Each end of a stage's sliding carriage finishes in a soft plastic cap. We want a cover for it that takes the pressure of the screws, holds two 0.5 mm wires down in their slots, and pushes coarse dirt out of the ball grooves ahead of the balls.

From the centreline and the stage's mounting face: the cap is a saddle 60 wide, from height 18 to 29.6, with an opening 42 wide up to height 24 and its upper corners bevelled 0.9. It straddles a ridge 41 wide and 23.5 high. Each flank of the ridge has a groove for 2.5 mm balls, centred at y ±20.75, height 20.5, with a slot 1 mm wide at its root that reaches in to y ±18.65. Each wire runs along inside that slot from cap to cap, centred at y ±19.15, height 20.5. Its ends turn outward at that height, flush with the cap's outer face, and reach out to y ±24. M2 countersunk screws, heads 4.5 mm across and 1.24 high, pass at y ±21, height 26.8, and may not stand proud.

The cover must never touch the hardened groove. It is in plain view. Allow 3 mm of length. 600 a year.

This is a flat part with a detailed outline, so it is laser-cut from bright stainless 304 sheet and tumbled. The two holes are drilled and countersunk in a jig.

Sheet of 1.52 mm takes the whole 1.24 mm countersunk head with a little metal left below it. It also spreads the clamping over the plastic.

The outline repeats the cap's, including its 0.5 mm gap to the ridge, so the plate backs the cap everywhere and covers the wires in their slots. On each side a round-ended tongue, 1.9 mm wide, reaches into the groove to y 19.8. It is centred on the ball's line, and a ball is 1.25 mm in radius against the tongue's 0.95 mm. That leaves about 0.3 mm to the groove's flanks: enough never to touch the hardened track, but too wide to stop fine dust. Over the slot at the root the gap is 1.15 mm, and chips up to 1 mm can pass the tongue there. Right behind the plate they meet the wire, which leaves (1 - 0.5) / 2 = 0.25 mm on each side in the slot. It stops coarse chips ahead of the balls but leaves them in the slot, and finer grit goes on. The tongue only pushes out coarser chips and lumps.

The model, in FreeCAD:

```python
"""End plate. Its face on the cap lies at z = 0; y is the height over the mounting face."""

import FreeCAD as App
import Part
from FreeCAD import Vector

WIDTH = 60
RACE_Y, RACE_Z = 20.75, 20.5
TABLE_Z = 30
ROOF_Z = 24
SKIRT_Z = 18
LEG_Y = 21
TOP_BEVEL = 1.3
CAP_Z = 29.6
CAP_SCREW_Y = 21
CAP_SCREW_Z = 26.8
END_PLATE_T, END_PLATE_HOLE, END_PLATE_SINK_D, SCRAPER_R = 1.52, 2.4, 4.5, 0.95  # countersunk for M2 ISO 10642; a scraper stands in each raceway


def end_plate_outline():
    bevel = CAP_Z - TABLE_Z + TOP_BEVEL
    low, high = RACE_Z - SCRAPER_R, RACE_Z + SCRAPER_R
    outside = [
        (RACE_Y, low),
        (LEG_Y, low),
        (LEG_Y, SKIRT_Z),
        (WIDTH / 2, SKIRT_Z),
        (WIDTH / 2, CAP_Z - bevel),
        (WIDTH / 2 - bevel, CAP_Z),
    ]
    outside += [(-x, y) for x, y in reversed(outside)]
    inside = [
        (-RACE_Y, high),
        (-LEG_Y, high),
        (-LEG_Y, ROOF_Z),
        (LEG_Y, ROOF_Z),
        (LEG_Y, high),
        (RACE_Y, high),
    ]
    # scrapers
    left, right = [
        Part.Arc(
            Vector(s * RACE_Y, low, 0),
            Vector(s * (RACE_Y - SCRAPER_R), RACE_Z, 0),
            Vector(s * RACE_Y, high, 0),
        ).toShape()
        for s in (-1, 1)
    ]
    edges = Part.makePolygon([Vector(x, y, 0) for x, y in outside]).Edges
    edges.append(left)
    edges += Part.makePolygon([Vector(x, y, 0) for x, y in inside]).Edges
    edges.append(right)
    return Part.Face(Part.Wire(edges))


plate = end_plate_outline().extrude(Vector(0, 0, END_PLATE_T))
sink_depth = (END_PLATE_SINK_D - END_PLATE_HOLE) / 2
for s in (-1, 1):
    x = s * CAP_SCREW_Y
    hole = Part.makeCylinder(END_PLATE_HOLE / 2, END_PLATE_T, Vector(x, CAP_SCREW_Z, 0))
    sink = Part.makeCone(
        END_PLATE_HOLE / 2,
        END_PLATE_SINK_D / 2,
        sink_depth,
        Vector(x, CAP_SCREW_Z, END_PLATE_T - sink_depth),
    )
    plate = plate.cut(hole).cut(sink)

result = plate
Part.show(result)
```
